A cover closes the elbow joint of a counter-top robot arm and keeps milk and cleaning water off its drive board. Take z = 0 where the side port's axis (+x) meets the joint's axis. The housing is 75 mm in diameter, and its rim is a plane that crosses the axis at z = 30.5 and rises at 22° toward the port; a soft gasket on it is 2 mm thick when closed. Three steel pillars stand on a 62 mm circle at 60°, 180° and 300°, with shoulders at z = 47.1 and 4.2 mm collars that rise 2 mm further and take M3 button screws. Wires inside reach z = 51. People lean on and bump the cover; 2,000 are needed a year.

The cover needs a tough, washable skin with no load beyond bumps and people leaning on it, so I mould it in PP with a 2 mm wall and 1.5° of draft. The wall is 1.7 mm beside the screw notches, 1.2 to 1.6 mm at the lip and about 3 mm at the ridge. Its top crosses the axis at z = 55 and slopes by 4°, which leaves room over the wires.

A lip hangs 0.3 mm past the rim's plane and has 0.4 mm of play round the housing, so it hides the gasket and sheds water. The step inside stops 2 mm above the rim, as the closed gasket asks.

Three notches bring the screws down to the pillars. Their floors are 2 mm thick, the same as the collars' rise, and have 4.4 mm holes. Each screw therefore bears on steel and can't squeeze the plastic until it creeps. But for the same reason no head seals its hole by itself: milk and water would seep through the 0.1 mm gap round each collar and into the joint. So once the cover is on, a 1 mm bead of non-hardening butyl sealant goes round each collar, and the screw's head, which reaches 0.65 mm past the hole's edge, presses it into the gap. What oozes out is wiped off. Whenever the cover has been taken off, the old sealant is cleaned away and a new bead laid. The notches are 6.6 mm wide for a 5.7 mm head. The crown has a 9 mm radius, and a low ridge runs down the side away from the port.

The model, in build123d:

```python
"""Medium lid."""

from functools import cache
from math import cos, radians, sin, tan
from build123d import *

RETAIN = 0.02
DRAFT = 1.2
GAP = 0.5  # between a housing and what it turns
SOCKET_WALL = 4.5
REBATE = 1
WEB = 6.5
COLLAR = 3
SPLINE_PILOT = 2
BRIM = 2
TUBE_SEAT = 7.5
TUBE_SHOULDER = 0.8
NUT_T = 1.5
GUIDE_W = 4
PLATE_T = 4
PLATE_PILOT = 1.5
WAVE_GAP = 1.5
WASHER_T = 0.5
STAR_T = 1.5
PRESSURE_T = 1
HUB_FLANGE = 1.5
HUB_FLAT = 0.8
CODE_T, READ_GAP, READ_HEAD = 2.5, 0.6, (3, 6, 2.2)
SOLENOID_D = 12
PILLAR_COLLAR = 4.2
STANDOFF = 20
STANDOFF_AF = 5
BOARD_T = 1.6
POST_ANGLES = (60, 180, 300)
RIB_ANGLES = (90, 210, 330)
BUS_ANGLE = 0
MOTOR_ANGLE = 125
BRAKE_ANGLE = 235
WIRE_NOTCH_DEPTH = 5.5
LID_WALL, LID_DRAFT, LID_TILT, LIP_H, LIP_PROUD, LIP_DROP, LIP_PLAY = 2, 1.5, 4, 4, 1.7, 0.3, 0.4
LID_NOTCH = 6.6
GASKET_FITTED = 2
RIDGE_D, RIDGE_AT, RIDGE_TOP = 17, 30.5, 49  # down the far side of the elbow's lid


class Size:
    """One size of joint. Heights run along its axis from the side port's centre toward the lid."""

    def __init__(self, **sizes):
        self.__dict__.update(sizes)
        self.port_d = self.d - 1
        self.rebate_d = self.port_d - 2 * REBATE
        self.socket_d = self.port_d - 2 * SOCKET_WALL
        self.collar_d = self.socket_d + 2
        self.wear_d, self.roller_d, self.disc_d, self.pcd = self.d - 4, self.d - 6, self.d - 7, self.d - 13
        self.race_d = (self.pcd + self.spline_pcd) / 2
        self.stub_d, self.magnet_bore = self.shaft_d - 1, self.shaft_d + 3
        self.code_d, self.washer_d, self.seat_d = self.slow_d + 10, self.sleeve_d + 8, self.bearing_d + RETAIN
        self.tube_bore, self.tube_body, self.track_d = self.tube_d - 2, self.tube_d + TUBE_SHOULDER, self.stub_d - 0.1
        self.rib_r, self.hub_af = self.stator_d / 2 + 4.5, self.sleeve_d - 2 * HUB_FLAT
        self.pin_r = (self.boss_d + SOLENOID_D + 1) / 2
        self.heads = {"Output": ((self.slow_d - READ_HEAD[0]) / 2, 0), "Motor": ((self.code_d - READ_HEAD[0]) / 2, 270)}  # radius and angle
        edge = self.disc_d / 2 - WIRE_NOTCH_DEPTH - self.plug_in
        self.sockets = {"J1": (self.code_d / 2 + 1.5, 180), "J2": (edge, BUS_ANGLE), "J3": (edge, MOTOR_ANGLE), "J4": (edge, BRAKE_ANGLE)}  # shaft, port, motor, brake
        self.seam_angles = [360 / self.screws * (k + 0.5) for k in range(self.screws)]
        self.spline_angles = [360 / self.screws * k for k in range(self.screws)]
        self.gear_angles = [RIB_ANGLES[0] + 360 / self.gear_screws * (k + 0.5) for k in range(self.gear_screws)]
        self.mouth = -self.end
        self.seam = self.mouth - GAP
        self.spline = self.seam + COLLAR - SPLINE_PILOT
        self.tip = self.spline - self.seal_w + GAP
        self.roller = self.spline + self.spline_w
        self.brim = self.roller + GAP + self.roller_w
        self.web = self.brim + BRIM
        self.floor = self.web + WEB
        self.front = self.floor - self.bearing_w
        self.seal = self.front - GAP - self.seal_w
        self.nose = self.seal - 2
        self.stator = self.floor + GAP + self.winding
        self.rear = self.stator + self.stack + self.winding + 1
        self.plate = self.rear + PLATE_PILOT
        self.deck = self.plate + PLATE_T
        self.board = self.deck + STANDOFF
        self.code = self.board - READ_HEAD[2] - READ_GAP - CODE_T
        self.clutch = self.code - HUB_FLANGE
        self.star = self.clutch - WASHER_T - STAR_T
        self.wave = self.star - WASHER_T - PRESSURE_T - WAVE_GAP
        self.clip_at, self.groove_w = self.wave - PRESSURE_T - self.clip_t - self.clutch, self.clip_t + 0.1  # DIN 471, under the hub's flange
        self.tube = self.spline - TUBE_SEAT
        self.guide = self.code - GUIDE_W
        self.tube_length = self.code + CODE_T + NUT_T - self.tube
        self.lid_seat = self.board + BOARD_T + self.headroom
        self.pillar = (self.lid_seat - self.deck, STANDOFF_AF + 0.2, PILLAR_COLLAR, LID_WALL)


MEDIUM = Size(name="Medium", d=75, end=50, port=54, blend=7, band=7, rim=30.5, slope=22, top=55, crown=9,
              gear=14, pitch_d=36, spline_d=52, spline_w=6, spline_pcd=44, roller_w=12, screws=8, gear_screws=9,
              bearing="6803", shaft_d=17, bearing_d=26, bearing_w=5, ring_d=19.9, seal_d=23, seal_w=3, nose_d=30, boss_d=31,
              stator_d=50, stator_bore=30, stack=14, winding=4.5, shaft_bore=13.5, headroom=18, plug_in=8,
              guide_bearing="6701", tube_d=12, guide_d=18, nut_af=14, slow_d=23, cam_seal_d=22, bus_notch=7, bus_grip=2.6,
              sleeve_d=22, groove_d=21, clip_t=1.2, preload_t=0.35, clutch_t=0.25, clutch_newtons=35, clutch_free=2.7)


class R(float):
    """A corner's radius; a plain number is a chamfer."""


def section(*corners):
    """Half section of a round piece about Z. Corners are (diameter, z), with a chamfer or R(radius) if broken."""
    with BuildSketch(Plane.XZ) as half:
        Polygon(*[(d / 2, z) for d, z, *_ in corners], align=None)
        for d, z, size in (c for c in corners if len(c) == 3):
            corner = half.vertices().sort_by_distance((d / 2, z, 0))[0]
            (fillet if isinstance(size, R) else chamfer)(corner, float(size))
    return half.sketch


def turned(half):
    with BuildPart() as piece:
        revolve(half, Axis.Z)
    return piece.part


UP = (Align.CENTER, Align.CENTER, Align.MIN)


def polar(r, angle, z=0):
    return (r * cos(radians(angle)), r * sin(radians(angle)), z)


def circle_of(pcd, angles, z=0):
    return [polar(pcd / 2, a, z) for a in angles]


def taper(length, angle=DRAFT):
    """What draft takes off a diameter over this length."""
    return 2 * length * tan(radians(angle))


def sloped(z, angle):
    """A plane through z on the axis that rises toward +x."""
    return Plane(origin=(0, 0, z), x_dir=(cos(radians(angle)), 0, sin(radians(angle))), z_dir=(-sin(radians(angle)), 0, cos(radians(angle))))


@cache
def lid_dome(s, inset):
    """The lid's outside with its three screw notches, or, inset by a wall, its inside."""
    low = s.rim - s.d / 2 * tan(radians(s.slope)) - 3
    height, d = s.top + 5 - low, s.d + 0.6 - 2 * inset
    with BuildPart() as dome:
        with Locations((0, 0, low)):
            Cone(d / 2, (d - taper(height, LID_DRAFT)) / 2, height, align=UP)
        split(bisect_by=sloped(s.top - inset, LID_TILT), keep=Keep.BOTTOM)
        fillet(dome.faces().sort_by(Axis.Z)[-1].edges(), s.crown - inset)
        if s is MEDIUM and not inset:
            with Locations((-RIDGE_AT, 0)):
                add(turned(section((0, low), (RIDGE_D, low), (RIDGE_D - taper(RIDGE_TOP - low, 2), RIDGE_TOP, R(7)), (0, RIDGE_TOP))))
        with BuildSketch(Plane.XY.offset(s.lid_seat + LID_WALL - inset)):
            with PolarLocations(s.pcd / 2 + 6, len(POST_ANGLES), POST_ANGLES[0]):
                SlotCenterToCenter(12, LID_NOTCH + 1.6 * inset)
        extrude(amount=14, taper=-2, mode=Mode.SUBTRACT)
    return dome.part


@cache
def lid_skin(s):
    with BuildPart() as skin:
        Cone(s.d / 2 + LIP_PROUD + 0.5, s.d / 2 + LIP_PROUD + 0.5 - taper(s.top + 5, 0.8) / 2, s.top + 5, align=UP)
        split(bisect_by=sloped(s.rim + LIP_H, s.slope), keep=Keep.BOTTOM)
        fillet(skin.faces().filter_by(GeomType.PLANE).sort_by(Axis.Z)[-1].edges(), 1)
        add(lid_dome(s, 0))
        split(bisect_by=sloped(s.rim - LIP_DROP, s.slope), keep=Keep.TOP)
    return skin.part


@cache
def lid_room(s):
    """The lid's inside, and the step that takes the gasket and the housing's rim."""
    with BuildPart() as room:
        Cylinder(s.d / 2 + LIP_PLAY, s.top + 5, align=UP)
        split(bisect_by=sloped(s.rim, s.slope).offset(GASKET_FITTED), keep=Keep.BOTTOM)
        add(lid_dome(s, LID_WALL))
        with Locations(*circle_of(s.pcd, POST_ANGLES, s.lid_seat)):
            Cylinder((PILLAR_COLLAR + 0.2) / 2, LID_WALL, align=UP)  # butyl sealant under the screw's head closes the gap round the collar
    return room.part


s = MEDIUM

with BuildPart() as cap:
    add(lid_skin(s))
    add(lid_room(s), mode=Mode.SUBTRACT)

result = cap.part
```
